- A heat sink rests on a chip at one end and overhangs the circuit board at the other. Two of these parts carry the overhang and keep the sink level.
- From the board's face as datum, the sink's flat underside must sit at 3.5 mm.
- A sprung clip pulls the overhang down with 6.2 N. The two parts stand 14 mm either side of it, so each takes 3.1 N.
- The chip's height varies by about 0.1 mm; the part must give way by that much and not lift the sink off the chip.
- Below is solder mask, which must not be scratched or bridged electrically.
- About 90 °C, for five years.
- Fitted to the sink before the sink meets the board.
- 200,000 a year, two per product.

A rigid post would need its height matched exactly to the chip, and any excess would lift the sink. Foam would sink too far under 3.1 N and creep when hot. Solid silicone rubber of 50 Shore A lies between them, insulates, stands 90 °C and is gentle on the solder mask.

I make it 6 mm square and 3.6 mm thick, 0.1 mm over the gap. In this shape the rubber's modulus is about 3.2 MPa, so the stiffness is 3.2 × 35 / 3.6 = 31 N/mm. The 3.1 N then squeezes it by 0.1 mm, to the 3.5 mm wanted.

The thickness is what matters, so it has to be held to about 0.1 mm. It is made up of 3.5 mm of sheet and 0.1 mm of adhesive, which holds it to the sink. A steel-rule die cuts it, with 1 mm corners.

CAD program (OpenSCAD, mm):

```openscad
// Support pad.

$fn = 96;

PAD_R = 1;
SUPPORT = 6;
SUPPORT_T = 3.6;
length = SUPPORT;
width = SUPPORT;
radius = PAD_R;
thickness = SUPPORT_T;

linear_extrude(height = thickness)
    offset(r = radius)
        square([length - 2 * radius, width - 2 * radius], center = true);
```
